Design the driving gear on the motor that turns a painting arm's forearm.

Measured from the motor's mounting face:
- shaft Ø14, 30 mm long, with a 5 mm key;
- mating wheel: 49 teeth, module 1, 20° pressure angle, hardened, on a parallel axis 41.5 mm away, with its teeth from 21 to 33 mm;
- the gear goes in together with the motor, through a Ø44 hole.

Duty:
- up to 3,000 rpm, in both directions with frequent reversals;
- 1.27 N m continuous and 3.8 N m in short peaks;
- grease lubrication in a closed case.

The gear must not creep along the shaft, and must come off again when a motor is changed. Quantity: 300 a year.

The centre distance fixes the tooth count: 2 × 41.5 / 1 − 49 = 34. That makes the gear 36 mm across the tips, so it passes the 44 mm hole on the motor's shaft.

The wheel is hard and the drive reverses all day, so the pinion is case-hardened 16MnCr5: turned, broached, hobbed, hardened, then ground in the bore. The teeth are 11 mm wide and lie wholly within the wheel's face. At the peak they carry 3.8 / 0.017 = 224 N, which is about 55 MPa at the root. Wear decides the material, not strength.

A hub 26 mm across and 11 mm long points toward the motor. It holds an M5 set screw opposite the keyway, where it stops the gear creeping and can be loosened once the motor is out. The keyway runs right through for broaching, and leaves about 6 mm of metal under the teeth. The gear reaches 2 mm past the shaft's end to line up with the wheel.

CAD program (FreeCAD, mm):

```python
"""Pinion of J4, the forearm's axis. z = 0 is its toothed end, 32 mm from the motor's mounting face, and z points toward the motor."""

import math
import FreeCAD as App
import Part
from FreeCAD import Vector

X, Z = Vector(1, 0, 0), Vector(0, 0, 1)
SHAFT, KEY = 14, 5  # the motor's shaft and its key's width
J4_MODULE = 1
J4_PINION_TEETH = 34
TOOTHED = 11
HUB, LENGTH = 26, 22
EDGE = 0.3
BACKLASH = 0.08  # in modules, on each gear
KEY_HEIGHT = 2  # DIN 6885 A, over the shaft; the keyway is 0.3 deeper


def flank(module, teeth, backlash):
    """A tooth's flank from root to tip, as (radius, angle from the tooth's middle)."""
    r, pressure = module * teeth / 2, math.radians(20)
    base, root, tip = r * math.cos(pressure), r - 1.25 * module, r + module
    radii = [max(base, root) + (tip - max(base, root)) * k / 5 for k in range(6)]
    half = (math.pi / 2 - backlash) / teeth + math.tan(pressure) - pressure
    points = [(q, half - math.tan(a := math.acos(base / q)) + a) for q in radii]
    return ([(root, points[0][1])] if root < base - 0.02 else []) + points


module = J4_MODULE
teeth = J4_PINION_TEETH

# Blank with broken edges
tip, hub, bore = module * (teeth + 2) / 2, HUB / 2, SHAFT / 2
section = [
    (bore + EDGE, 0), (tip - EDGE, 0), (tip, EDGE),
    (tip, TOOTHED - EDGE), (tip - EDGE, TOOTHED), (hub, TOOTHED),
    (hub, LENGTH - EDGE), (hub - EDGE, LENGTH), (bore + EDGE, LENGTH),
    (bore, LENGTH - EDGE), (bore, EDGE),
]
outline = Part.makePolygon([Vector(r, 0, z) for r, z in section + section[:1]])
gear = Part.Face(outline).revolve(Vector(0, 0, 0), Z, 360)
gear.rotate(Vector(0, 0, 0), Z, 180 / teeth)  # puts the seam in a gap, so that no tooth is split

# Gap between two teeth, around the x axis
side = [Vector(r * math.cos(a - math.pi / teeth), r * math.sin(a - math.pi / teeth), 0) for r, a in flank(module, teeth, BACKLASH)]
other = [Vector(p.x, -p.y, 0) for p in side]
curves = []
for points in (side, other):
    curve = Part.BSplineCurve()
    curve.interpolate(points[-6:])
    curves.append(curve.toShape())
peak = Vector(side[-1].x + module, 0, 0)
gap = Part.Face(Part.Wire([
    Part.makeLine(side[0], side[1]),
    curves[0],
    Part.makeLine(side[-1], peak),
    Part.makeLine(peak, other[-1]),
    curves[1],
    Part.makeLine(other[1], other[0]),
    Part.makeLine(other[0], side[0]),
])).extrude(Z * TOOTHED)
gear = gear.cut([gap.rotated(Vector(0, 0, 0), Z, (180 + 360 * k) / teeth) for k in range(teeth)])

# Keyway
keyway = SHAFT / 2 + KEY_HEIGHT + 0.3
gear = gear.cut(Part.makeBox(keyway, KEY, LENGTH, Vector(0, -KEY / 2, 0)))

# M5 set screw, through the hub's wall; the thread is plain, at its major diameter
gear = gear.cut(Part.makeCylinder(5 / 2, hub + 1, Vector(0, 0, 17), -X))

result = gear
Part.show(result)
```
